Two of these, one each side, hold the rocker of a hand-operated rail cutter above its bed. That makes 3,000 a year. Positions are from the point on the bed right below the rocker's pin.

- Pin: 8 mm, at height 63.5, in line through both stands.
- The rocker is 5.8 mm thick and runs between them with 0.25 mm a side.
- The bed is 6 mm steel, open from below.
- Load on each: 5 kN up and 2.5 kN back toward the handle, when the tool is jammed and pushed hard. The pin mustn't shift.
- Two links run back from the rocker in the planes of the stands. Their front ends have an 8 mm radius. With the tool open, these ends must come to rest with their centres 36.1 mm behind the datum and 33.4 mm up.
- Free room on the bed: 14.6 mm ahead to 45 mm behind.

The load tries to tip the stand backward over its rear edge, so the foot runs as far back as is useful: 14 mm ahead of the pin and 38 mm behind. The tipping moment is 2.5 × 63.5 + 5 × 38 = 349 Nm. Three M6 screws from below share it, and the front one takes about 5 kN, or 250 MPa, which a class 12.9 screw carries easily.

S355 plate, 10 mm thick, leaves 2 mm of wall on each side of the 6 mm threads. A 4 mm dowel between the second and third screws keeps the foot from creeping.

The outline is cut by laser, the foot is milled square, and both pin holes are reamed in line as a pair. The rear edge slopes from 13 mm up at the back to the top. It passes 8 mm from the links' end position, so it serves as their stop without another part.

The model, in OpenSCAD:

```openscad
/* Stand. The origin is the foot's lower front corner, halfway through the plate.
x runs back toward the handle and y up, so the brief's datum is at x = 14.
ROCKER_AT and STAND_X are places on the whole tool, from its front end and the table. */

$fn = 96;
eps = 0.01;

BASE_H = 18;
FOOT_T = 3;
BED_T = 6;
DECK_Z = FOOT_T + BASE_H;
BED_Z = DECK_Z + BED_T;
TAP_DRILL = [[4, 3.3], [6, 5], [8, 6.8]];
TAP_DEPTH = 14;  // blind threads
DRILL_DEPTH = 17;
ROCKER_AT = [126, 90.5];
PIN_D = 8;
STAND_X = 112;
STAND_T = 10;
STAND_R = 2;
STAND_OUTLINE = [[0, 0], [52, 0], [52, 13], [20, 72.5], [6, 72.5], [0, 66.5]];  // the slope stops the links with the dies open
STAND_PIN = [ROCKER_AT[0] - STAND_X, ROCKER_AT[1] - BED_Z];
STAND_SCREWS = [6, 21, 44];
DOWEL_X = 33;
DOWEL_D = 4;
DOWEL_DEPTH = 11;

// The room of a tapped hole along +y, with the tap drill's hole and point beyond it.
module blind_thread(size) {
    core = lookup(size, TAP_DRILL) / 2;
    rotate([-90, 0, 0])
        rotate_extrude()
            polygon([
                [0, -eps],
                [size / 2, -eps],
                [size / 2, TAP_DEPTH],
                [core, TAP_DEPTH],
                [core, DRILL_DEPTH],
                [0, DRILL_DEPTH + core / tan(59)],
            ]);
}

// The outline with its corners rounded, except the two at the foot.
module stand_profile() {
    hull() {
        offset(r = STAND_R) offset(delta = -STAND_R) polygon(STAND_OUTLINE);
        square([STAND_OUTLINE[1][0], STAND_R]);
    }
}

module stand() {
    difference() {
        linear_extrude(STAND_T, center = true) stand_profile();
        translate(STAND_PIN)
            cylinder(d = PIN_D, h = STAND_T + 2 * eps, center = true);
        for (x = STAND_SCREWS)
            translate([x, 0, 0]) blind_thread(6);
        translate([DOWEL_X, -eps, 0])
            rotate([-90, 0, 0])
                cylinder(d = DOWEL_D, h = DOWEL_DEPTH + eps);
    }
}

stand();
```
